Three upright ribs hold each side guide of a conveyor vehicle against its base. Zero is the top of the rib's foot plate, at the guide frame's back face.

- The rib is welded to the foot plate, which reaches 47 mm behind the frame.
- The frame is screwed to the rib's front edge with two M4 screws, 12.8 and 133.8 mm up.
- A person may push the guide backward with 400 N, 256 mm up. Usually three ribs share it, but one should survive it alone.
- The rib passes through a slot in a thin back cover. The slot is 20 mm wide and ends 194.8 mm up.
- It is in plain view.

Quantity: 1200 a year.

The push bends the rib most at its foot and hardly at all at the top, so it is a tapered plate: 45 mm deep at the foot and 5 mm at the top, 194 mm high. It is laser-cut from 9.53 mm 6061, welded to the foot, then tapped.

If one rib takes everything, the foot sees 400 x 256 = 102 N m. On 9.53 x 45² / 6 = 3220 mm³ that is 32 MPa, low enough for aluminium softened by welding. The frame leans on its top with 537 N, which gives up to 82 MPa in the solid plate. At the upper screw, 60 mm below the top, the bending is 537 x 60 = 32 N m, and the tapped hole leaves a section of about 318 mm³ at the front edge: 102 MPa at most. The weld's heat doesn't reach that far, and 6061-T6 yields at 240 MPa.

The thickness is set by the M4 threads in the front edge, which leave about 2.8 mm of metal on each side. They are 10 mm deep. At the upper screw the rib is still 17 mm deep, so the drilled hole ends 5 mm short of the back.

The plate leaves 5 mm on each side in the cover's slot.

The part in CadQuery (millimetres):

```python
"""Rib. The brief's zero lies at y = 288.95, z = 674.23; y points backward and z up."""

import cadquery as cq

PLATE = 9.53
THICK = 12.7
PITCH = {3: 0.5, 4: 0.7, 5: 0.8, 6: 1, 8: 1.25, 10: 1.5}
FLANGE_Y = 336
GUIDE_Y = 276
FACE_T = 3.42
GUIDE_FRAME_Y = GUIDE_Y + FACE_T
GUIDE_BACK_Y = GUIDE_FRAME_Y + PLATE
RIB_TOP = 868
FACE_SCREW_Z = (687, 808, 930)
BAR_Z = 652
BAR_TOP = BAR_Z + THICK
FOOT_TOP = BAR_TOP + PLATE


def blind_taps(part, size, depth, points):
    """Threads to depth, in holes drilled three pitches deeper."""
    drill = round(size - PITCH[size] + 0.01, 1)
    return (
        part.pushPoints(points)
        .hole(size, depth)
        .pushPoints(points)
        .hole(drill, depth + 3 * PITCH[size])
    )


part = (
    cq.Workplane("YZ")
    .polyline([(GUIDE_BACK_Y, FOOT_TOP), (FLANGE_Y - 2, FOOT_TOP), (GUIDE_BACK_Y + 5, RIB_TOP), (GUIDE_BACK_Y, RIB_TOP)])
    .close()
    .extrude(PLATE / 2, both=True)
)
front = part.copyWorkplane(cq.Workplane("XZ", origin=(0, GUIDE_BACK_Y, 0)))

result = blind_taps(front, 4, 10, [(0, z) for z in FACE_SCREW_Z[:2]])
```
